This latch holds the sprung cradle of a 250 A circuit breaker until a trip bar's catch slides away, then must swing 9 degrees clear; 100,000 a year are needed, for greased use indoors from −5 °C. It turns on a 4 mm pin between frame sides 32.4 mm apart, and from that pin the cradle, 2 mm thick and on the centre line, presents a step 7.5 mm forward and 4.0 to 6.0 mm toward the line end, pushing forward with 127 N and an estimated 258 N for an instant in a fault. The catch is a 1.5 mm steel edge, 32 mm wide, level with the pin and 16 mm toward the load end; it leaves toward the line end, a moulding stands 1.5 mm above its middle 25 mm, and a return spring of 4.7 mm bore presses toward the line end, 11.25 mm forward of the pin.

The cradle pushes at the centre, but only the outer ends of the catch are bare. That makes the latch a U: a web across the frame and a tail down each side. It is stamped and bent from 1.5 mm 16MnCr5, then case hardened, because both its hook and its tails slide under load.

The web hooks 1.3 mm over the step, about 4.65 mm from the pin. The tails stand 16.35 mm away on the other side, so 127 N becomes 127 x 4.65 / 16.35 = 36 N on the catch, which is easier to slide out.

The web is 7.5 mm high. At 258 N over 30.5 mm it bends with 1,970 N mm, about 170 MPa even with the spring peg's zone counted as empty.

Each tail has a lip that stops the returning catch at a bite of 0.8 mm. Above the bite the tail's flank leans, so the sprung catch helps lift it during reset. The spring sits on a half-sheared peg, 4.2 mm across, which needs no extra piece.

The part in build123d (millimetres):

```python
"""Latch. Its web spans the frame and hooks over the cradle; its two tails stand on the catch.

x runs across the frame from its centre line, y toward the line end, z forward; the pin's axis lies at y = -26, z = 50.
"""

from math import atan2, cos, degrees, radians, sin
from build123d import *

WIDTH = 107
SIDES = (-1, 1)
SHEET = 1.5
PIN_D = 4
PIVOT_PLAY = 0.1
LATCH = (-26, 50)
FRAME_X = 16.2
STEP = (-22, 57.5)
HOOK_LAP = 1.3
TRIP_BAR = (-42, 40)
CATCH_LAP = 0.8
LATCH_WEB = 7.5
LATCH_PEG = (4.2, 0.85)
LATCH_FACE, LATCH_SPRING_Z = STEP[0] + HOOK_LAP - SHEET, STEP[1] + LATCH_WEB / 2


def polar(start, length, angle):
    return (start[0] + length * cos(radians(angle)), start[1] + length * sin(radians(angle)))


def heading(start, end):
    return degrees(atan2(end[1] - start[1], end[0] - start[0]))


def outline(corners, radius=0):
    """A polygon; a corner's third number is its own radius."""
    with BuildSketch(mode=Mode.PRIVATE) as sketch:
        points = [c[:2] for c in corners]
        area = sum(a[0] * b[1] - a[1] * b[0] for a, b in zip(points, points[1:] + points[:1]))
        Polygon(*(points if area > 0 else points[::-1]), align=None)
        for x, y, r, *_ in [(*c, radius) for c in corners]:
            if r:
                fillet(sketch.vertices().sort_by_distance((x, y, 0))[0], r)
    return sketch.sketch


def strip(points, thickness, radius):
    """The section of a bent strip, from its middle line and inside radius."""
    with BuildSketch(mode=Mode.PRIVATE) as sketch:
        with BuildLine(mode=Mode.PRIVATE) as middle:
            FilletPolyline(*points, radius=radius + thickness / 2)
        across = [polar(points[0], s * thickness / 2, heading(*points[:2]) + 90) for s in SIDES]
        add(Shell.sweep(Edge.make_line(*across), middle.wire()).faces())
    return sketch.sketch


def cross_holes(*holes):
    """Holes along x: (centre, diameter)."""
    for centre, diameter in holes:
        with Locations((0, *centre)):
            Cylinder(diameter / 2, WIDTH, rotation=(0, 90, 0), mode=Mode.SUBTRACT)


def spring_peg(face, thickness, z, diameter, height):
    """Half sheared toward -y from the sheet whose rear lies at face."""
    for start, mode in ((face, Mode.ADD), (face + thickness, Mode.SUBTRACT)):
        with Locations((0, start - height / 2, z)):
            Cylinder(diameter / 2, height, rotation=(90, 0, 0), mode=mode)


x, web, (y, z) = FRAME_X - 0.2 - SHEET / 2, LATCH_FACE + SHEET / 2, LATCH
heel, root, top = TRIP_BAR[0] - SHEET / 2, LATCH_FACE - 2.8, STEP[1] + LATCH_WEB
with BuildPart() as latch:
    with BuildSketch(Plane.XY.offset(STEP[1])):
        add(strip([(-x, root), (-x, web), (x, web), (x, root)], SHEET, 2.3))
    extrude(amount=LATCH_WEB)
    with BuildSketch(*[Plane.YZ.offset(s * x) for s in SIDES]):  # above its step the tail leans, so the catch helps it up
        add(outline([(y - 4, z - 4, 3.5), (y + 4, z - 4, 3.5), (y + 4, z + 2.5, 3), (root, z + 5, 1), (root, top, 0),
                     (y - 3, top, 1), (y - 8, z + 7.5, 3), (heel - 2.5, z + 7.5, 2), (heel - 2.5, z - 2.5),
                     (heel - 0.5, z - 2.5), (heel, z, 0), (heel + CATCH_LAP, z, 0), (heel + CATCH_LAP + 0.8, z + 3.7),
                     (y - 4, z + 3, 3)], 0.5))
    extrude(amount=SHEET / 2, both=True)
    spring_peg(LATCH_FACE, SHEET, LATCH_SPRING_Z, *LATCH_PEG)
    cross_holes((LATCH, PIN_D + PIVOT_PLAY))

result = latch.part
```
